A carriage under a patient table flares out at both ends, and a cover closes each flare from the deck on top down to the carriage's side. Datum: the deck's top face, and the centrelines of carriage and table.

- The outside continues a curve of radius 520, whose centre lies 285 above the deck on the carriage's centreline.
- The deck reaches out to 322, and has M4 threads at 310, 60 to the front and 190 to the back.
- At one end, two cable posts stand on the cover, each on two M4 screws at 315: 104 and 130 to either side of the table's centreline.
- The body's side wall, 332 to 335 out, ends just under the curve. No gap may show there.
- A front cover begins 160 to the front. A fixed rack hangs 293 to the back, lower than this cover's top.
- Overhead, fixed steel starts 17 above the deck.
- Hands and wiping only. 240 a year, the same piece for both ends.

The shape curves one way only, so it needs no forming tool: a flat blank of 3 mm ABS is routed, bent hot over a simple form and painted. A laser would melt the edges and give off hydrogen cyanide.

From the deck, a flat strip runs outward from 298, which gives 24 mm of bearing on the deck and takes all the screws. It turns back under itself with a small inside radius of 4.5, to a blunt edge about 431 out, and follows the 520 radius down. The lower edge runs 17 mm past the inner face of the body's side wall, so the joint overlaps and nothing shows through.

Its length is set by what passes at each end: it starts 1 mm behind the front cover and stops at 289, 4 mm short of the rack, a gap too small for a finger. The flat is only 3 mm thick, well under the steel overhead. Turned half round, the same piece fits the other end, since the two deck screws then change places.

CAD program (FreeCAD, mm):

```python
"""Wing. x runs out from the carriage's centreline, y to the back from the table's centreline, and z up from the floor: the deck's top lies at z = 393."""

import FreeCAD as App
import Part
from FreeCAD import Vector
from math import sqrt

WALL = 3
RACK_W = 20
RACK_Y = 303
FINGER_GAP = 4
CHAIN_X = 315
CHASSIS_X = 300
DECK_Z = 387
DECK_T = 6
DECK_TOP = DECK_Z + DECK_T
BODY_X = 335
BODY_ROUND = 22
BOWL_Z = 678
BOWL_R = 520
FACET_Y = -160
WING_HEEL = BODY_X - BODY_ROUND + 2
WING_Y = (FACET_Y + 1, RACK_Y - RACK_W / 2 - FINGER_GAP)
CLEAR = {3: 3.4, 3.5: 3.9, 4: 4.5, 5: 5.5, 6: 6.6, 8: 9, 10: 11}
Y = Vector(0, 1, 0)
Z = Vector(0, 0, 1)


def on_bowl(r, x=None, z=None):
    """(x, z) on a circle about the centre of the carriage's curved surround."""
    x = sqrt(r * r - (BOWL_Z - z) ** 2) if x is None else x
    return x, BOWL_Z - sqrt(r * r - x * x)


WING_SCREWS = [Vector(310, y, DECK_TOP + WALL) for y in (-60, 190)]
# as drawn, then turned half round about the chain's centreline
LOOP_POST_SCREWS = [Vector(CHAIN_X, turn * y, DECK_TOP + WALL) for turn in (1, -1) for y in (104, 130)]


def clearance(places, size, depth, start=-1):
    """Plain holes, from start below each place."""
    return [Part.makeCylinder(CLEAR[size] / 2, depth - start, place - Z * start, -Z) for place in places]


def bent_section(thickness):
    """The section of the bent sheet: up the bowl, straight on, and round a bend to the flat top."""
    r, top, radius = BOWL_R - WALL / 2, DECK_TOP + WALL / 2, 6
    y = WING_Y[0]
    centre = Vector(0, y, BOWL_Z)

    # directions from the bowl's centre to the ends of the arc
    x, z = on_bowl(r, x=WING_HEEL)
    heel = (Vector(x, y, z) - centre).normalize()
    x, z = on_bowl(r, z=top - 24)
    rim = (Vector(x, y, z) - centre).normalize()
    arc_middle = (heel + rim).normalize()

    # the bend touches both the straight that leaves the bowl and the flat top
    bend_z = top - radius
    bend_x = (r - radius - (bend_z - BOWL_Z) * rim.z) / rim.x
    bend = Vector(bend_x, y, bend_z)
    bend_middle = (rim + Z).normalize()

    sides = []
    for d in (thickness / 2, -thickness / 2):
        start = centre + heel * (r + d)
        arc_end = centre + rim * (r + d)
        bend_start = bend + rim * (radius + d)
        bend_end = bend + Z * (radius + d)
        end = Vector(CHASSIS_X - 2, y, top + d)
        edges = [
            Part.Arc(start, centre + arc_middle * (r + d), arc_end).toShape(),
            Part.LineSegment(arc_end, bend_start).toShape(),
            Part.Arc(bend_start, bend + bend_middle * (radius + d), bend_end).toShape(),
            Part.LineSegment(bend_end, end).toShape(),
        ]
        sides.append((start, end, edges))

    (start_a, end_a, outside), (start_b, end_b, inside) = sides
    return Part.Face(Part.Wire([
        *outside,
        Part.LineSegment(end_a, end_b).toShape(),
        *reversed(inside),
        Part.LineSegment(start_b, start_a).toShape(),
    ]))


def make_wing():
    wing = bent_section(WALL).extrude(Y * (WING_Y[1] - WING_Y[0]))
    return wing.cut(clearance(WING_SCREWS + LOOP_POST_SCREWS, 4, WALL + 1))


result = make_wing()
Part.show(result)
```
